- Upper half of the housing for the outer pivot bearing of a tilting drone rotor. Twenty a year.
- Datum: middle of the bearing, y outward along the axis, z up.
- Bearing: 8 x 16 x 5 mm, already on its axle when this half is pushed on from outside. The moving nose behind it is 12 mm across and ends at y = -10.8.
- A washer, 9 mm across, and a screw head stand out as far as y = 5.7 and turn with the axle.
- The half rests on a 3.2 mm plate whose middle is at z = 0. The plate has a slot 22.4 mm wide, open toward -y and closed at y = 7.2.
- A cover under the plate has a round room, 20.6 mm across and 5.6 mm wide, about the bearing, and stops the bearing from leaving toward -y. Its M3 screws come up at x = ±15.3, y = -1.5.
- Loads: 4.9 N across the axis, 9.8 N along it.
- The bearing's fit must not depend on the plate's thickness.

A seat split between two halves would open or pinch as the sheet's thickness varies. This half therefore holds the whole seat: a closed ring, 20 mm outside with 2 mm walls, that hangs down through the plate's slot into the cover's room.

The bearing enters from the -y side through a 16.6 mm bore with a short cone that leads it into the 16 mm seat. A shoulder with a 13 mm opening takes axial load outward and clears the washer all round. When the load holds the bearing against the shoulder, at y = 2.7, the screw head reaches y = 5.9. A closed end wall at y = 6 would leave it 0.1 mm, less than a print holds, and the head might rub. An 8 mm opening therefore goes right through this half's end wall, on the bearing's axis; the next thing ahead of the head is the plate's edge, 1.3 mm away. The cover's end wall is still closed at y = 6, and its designer is asked for the same 8 mm opening. Until the cover has it, the head may rub there. A hood covers the way in.

ABS, filament printed, suits the shape. A print alone is too rough for a bearing, so the seat is bored afterwards. The ring faces upward during printing, on support.

The body is 39 mm long and lies on the plate, with a 22 mm boss that fits into the slot. Two 8 mm bosses hold brass inserts for the cover's screws. Pockets at both ends leave 1.3 mm walls and save mass.

CAD program (build123d, mm):

```python
"""Plate housing. Slides on to its bearing from outside."""

import math
from build123d import *

SHEET = 3.2
HALF = SHEET / 2
WALL = 1.3  # printed shells
PLAY = 0.2  # printed fits
M3_CLEAR = 3.4
M3_BOSS = 8
INSERT_D = 4
INSERT_L = 4
BEARING_D = 16
BEARING_W = 5
SHOULDER_D = 13
HEAD_OPENING_D = 8  # the axle's screw head turns in it
SEAM = 0.2
SEAT_RING_D, SEAT_ROOM = 20, 0.3  # closed ring round the bearing, bored H7, and its room in the cap
BULGE, BULGE_EDGE = [(14.4, 5), (12.5, 11.5), (8.7, 14)], 0.7  # radius and width of the steps round a bearing
PLATE_HOUSING_L, PLATE_HOUSING_H, PLATE_HOUSING_FRONT, PLATE_HOUSING_BACK = 39, 7, -10.5, 7
PLATE_HOUSING_SCREWS = [(15.3, -1.5), (-15.3, -1.5)]
HOUSING_BOSS = 11  # half the width that passes through the sheet
LOW = (Align.CENTER, Align.CENTER, Align.MIN)


def rounded(polygons, radius):
    """A sketch of polygons with round corners."""
    with BuildSketch() as sketch:
        for corners in polygons:
            area = sum(a[0] * b[1] - a[1] * b[0] for a, b in zip(corners, [*corners[1:], corners[0]]))
            Polygon(*(corners if area > 0 else corners[::-1]), align=None)
        fillet(sketch.vertices(), radius)
    return sketch.sketch


def layer(sketch, z0, z1, mode=Mode.ADD):
    extrude(Pos(0, 0, z0) * sketch, amount=z1 - z0, dir=(0, 0, 1), mode=mode)


def block(x0, x1, y0, y1, z0, z1, mode=Mode.ADD):
    with Locations(((x0 + x1) / 2, (y0 + y1) / 2, (z0 + z1) / 2)):
        Box(abs(x1 - x0), abs(y1 - y0), abs(z1 - z0), mode=mode)


def posts(points, d, z0, z1, mode=Mode.ADD):
    with Locations(*[(x, y, (z0 + z1) / 2) for x, y in points]):
        Cylinder(d / 2, abs(z1 - z0), mode=mode)


def holes(points, d, z0, z1):
    posts(points, d, z0, z1, Mode.SUBTRACT)


def rods(d, y0, y1, points=((0, 0),), mode=Mode.ADD):
    """Cylinders along y, through points (x, z)."""
    with Locations(*[(x, (y0 + y1) / 2, z) for x, z in points]):
        Cylinder(d / 2, abs(y1 - y0), rotation=(90, 0, 0), mode=mode)


def bores(d, y0, y1, points=((0, 0),)):
    rods(d, y0, y1, points, Mode.SUBTRACT)


def insert_holes(points, z0, z1, length=INSERT_L):
    """Seats for inserts, pressed in at z0, with room for the screws' tips as far as z1."""
    holes(points, INSERT_D, z0, z0 + math.copysign(length, z1 - z0))
    holes(points, M3_CLEAR, z0, z1)


def bearing_bulge(y, z0):
    """The stepped round that stands out of a housing half above z0."""
    with BuildPart() as bulge:
        for radius, width in BULGE:
            with BuildPart():
                rods(2 * radius, y - width / 2, y + width / 2)
                chamfer(edges().filter_by(GeomType.CIRCLE), BULGE_EDGE)
        split(bisect_by=Plane.XY.offset(z0))
    return bulge.part


def bearing_seat(y, y0, y1):
    """The whole seat is one closed ring of the housing, so that the sheet's thickness doesn't change its fit. The bearing enters from y0."""
    front = y - BEARING_W / 2
    rods(SEAT_RING_D, front, y + BEARING_W / 2)
    bores(BEARING_D + 2 * SEAT_ROOM, y0, front)
    bores(BEARING_D, front, y + BEARING_W / 2 + PLAY)
    with Locations(Location((0, front, 0), (-90, 0, 0))):
        Cone(BEARING_D / 2 + SEAT_ROOM, BEARING_D / 2, SEAT_ROOM, align=LOW, mode=Mode.SUBTRACT)
    bores(SHOULDER_D, y, y1)


def plate_housing_half():
    """Lies on the bearing plate, with a boss through its slot; about the bearing."""
    side, front, back = PLATE_HOUSING_L / 2, PLATE_HOUSING_FRONT, PLATE_HOUSING_BACK
    layer(rounded([[(-side, front), (side, front), (side, back), (-side, back)]], 3), HALF, PLATE_HOUSING_H)
    pocket = [(HOUSING_BOSS + 1, front + WALL), (side - WALL, front + WALL), (side - WALL, back - WALL), (HOUSING_BOSS + 1, back - WALL)]
    for s in (1, -1):  # pockets
        layer(rounded([[(s * x, y) for x, y in pocket]], 1.7), HALF, PLATE_HOUSING_H - WALL, Mode.SUBTRACT)
    posts(PLATE_HOUSING_SCREWS, M3_BOSS, HALF, PLATE_HOUSING_H)
    block(-HOUSING_BOSS, HOUSING_BOSS, front, back - 0.4, SEAM, HALF)
    add(bearing_bulge(-1, PLATE_HOUSING_H - WALL))


with BuildPart() as half:
    plate_housing_half()
    with BuildPart():  # hood over the bearing's way in
        rods(BEARING_D + 2 * (SEAT_ROOM + WALL), PLATE_HOUSING_FRONT, 0)
        split(bisect_by=Plane.XY.offset(HALF))
    bearing_seat(0, PLATE_HOUSING_FRONT, PLATE_HOUSING_BACK - 1)
    bores(HEAD_OPENING_D, 0, PLATE_HOUSING_BACK + 1)  # right through the end wall
    insert_holes(PLATE_HOUSING_SCREWS, HALF, PLATE_HOUSING_H)

result = half.part
```
